Please design the plug that closes a hot-melt cartridge and lets compressed air in behind its piston. Heights are from the seating plane, on the cartridge's axis.

- Cartridge: bore 22.6 mm, rim at −1 mm. A full cartridge has its piston at −15.7 mm.
- Seal: O-ring 19 x 2 mm.
- Two hook stacks screw on under the seating plane, from radius 19.5 to 28.5 mm, on opposite sides. They stand on the barrel round the cartridge, at −6.5 mm, and carry the clamping force past the cartridge. Four M2.5 screws from above: 22.5 mm out, 11 mm either side.
- A clamping screw, 5 mm across, presses down on the axis with its end at 35 mm. It hangs in a yoke whose bar is at 51.5 mm, and it must pull itself upright.
- Air enters from the side through an M5 push-in fitting, 10 mm across flats.

Air pushes up with 240 N at 6 bar. The screw can press with 2,500 N. The operator turns the cap by hand to lock the hooks. Quantity: 300 a year.

All the main features share one axis, so the cap is turned from aluminium 6061. Flats, ports and screw holes follow on the mill.

The plug is 22.4 mm across and reaches 12 mm down, 3.7 mm short of a full cartridge's piston. Its groove leaves 1.6 mm for the 2 mm O-ring, a squeeze of 20 %.

The flange is 57 mm across and 6 mm thick, with flats 42 mm apart. At 2,500 N each hook stack takes 1,250 N about 7 mm outside the body: 1,250 x 7 / (42 x 6² / 6) = 35 MPa.

A 34 mm body gives the hand a grip and room for the M5 port at 17 mm, with a flat spot face for the fitting. A cross hole meets the 4 mm air way on the axis.

On top, a stub has a 5.2 mm socket with an 11 mm countersink, which guides the clamping screw to the centre.

CAD program (CadQuery, mm):

```python
"""Air cap."""

import math
import cadquery as cq

PITCH = {2.5: 0.45, 3: 0.5, 4: 0.7, 5: 0.8, 6: 1.0, 8: 1.25}
CLEARANCE = {2.5: 2.9, 3: 3.4, 4: 4.5, 5: 5.5, 6: 6.6}
COUNTERBORE = {2.5: 5, 3: 6, 4: 8, 5: 10, 6: 11}
DRILL_POINT = 118
CAP_R = 28.5
CAP_FLAT = 21
CAP_Z = 118  # the seating plane, which is z = 0 of the finished part; the heights from 106 to 157.5 below are on the same scale
CAP_T = 6
CAP_BODY, CAP_STUB, CAP_DIMPLE = (17, 145), (7.75, 157.5), (5.2, 4.5, 11)  # radius and top; the dimple's diameter, depth and countersink
CAP_PLUG, CAP_GROOVE, PORT_Z, AIR_D = (11.2, 106), (9.7, 108.5, 2.65), 135, 4
HOOK_SCREWS = (22.5, 11)


def turned(points, plane="XZ", origin=(0, 0, 0)):
    """Revolves a list of (radius, height) about the plane's upright axis."""
    return cq.Workplane(plane, origin=origin).polyline(points).close().revolve(360, (0, 0), (0, 1))


def drill_tip(d):
    """The height of the cone that a drill leaves."""
    return d / 2 / math.tan(math.radians(DRILL_POINT / 2))


CAP_OUTSIDE = [(r, z - CAP_Z) for r, z in (
    (CAP_PLUG[0] - 0.6, CAP_PLUG[1]), (CAP_PLUG[0], CAP_PLUG[1] + 1.2), (CAP_PLUG[0], CAP_Z),
    (CAP_R, CAP_Z), (CAP_R, CAP_Z + CAP_T), (CAP_BODY[0], CAP_Z + CAP_T), (CAP_BODY[0], CAP_BODY[1] - 0.7), (CAP_BODY[0] - 0.7, CAP_BODY[1]),
    (CAP_STUB[0], CAP_BODY[1]), (CAP_STUB[0], CAP_STUB[1] - 0.5), (CAP_STUB[0] - 0.5, CAP_STUB[1]))]


def make_air_cap():
    """Plugs the cartridge and leads the air in behind its piston. Its countersink draws the clamping screw, and the yoke, upright."""
    r, low, width = CAP_GROOVE[0], CAP_GROOVE[1] - CAP_Z, CAP_GROOVE[2]
    bottom, top, (dimple, depth, sink) = CAP_OUTSIDE[0][1], CAP_OUTSIDE[-1][1], CAP_DIMPLE

    cap = turned([(0, bottom), *CAP_OUTSIDE, (0, top)])
    cap = cap.cut(turned([(r, low), (CAP_R, low), (CAP_R, low + width), (r, low + width)]))
    cap = cap.intersect(cq.Workplane("XY").box(3 * CAP_R, 2 * CAP_FLAT, 4 * CAP_R))
    cap = cap.cut(turned([(0, top), (sink / 2, top), (dimple / 2, top - (sink - dimple) / 2), (dimple / 2, top - depth), (0, top - depth)]))

    # air
    air_end = PORT_Z + 3 - CAP_Z
    cap = cap.cut(turned([(0, bottom), (AIR_D / 2, bottom), (AIR_D / 2, air_end), (0, air_end + drill_tip(AIR_D))]))

    # hooks
    cap = (
        cap.copyWorkplane(cq.Workplane("XY", origin=(0, 0, CAP_T)))
        .rect(2 * HOOK_SCREWS[0], 2 * HOOK_SCREWS[1], forConstruction=True)
        .vertices()
        .cboreHole(CLEARANCE[2.5], COUNTERBORE[2.5], 1.9, CAP_T)
    )

    # port
    mouth = (0, CAP_BODY[0], PORT_Z - CAP_Z)
    core, end = 5 - PITCH[5], -7 - 3 * PITCH[5]
    cap = cap.cut(turned(
        [(0, 0), (12 / 2, 0), (12 / 2, -1.2), (5 / 2, -1.2), (5 / 2, -7), (core / 2, -7), (core / 2, end), (0, end - drill_tip(core))],
        "XY", mouth))

    # cross way
    return cap.cut(cq.Workplane("XZ", origin=mouth).circle(3 / 2).extrude(CAP_BODY[0]))


result = make_air_cap()
```
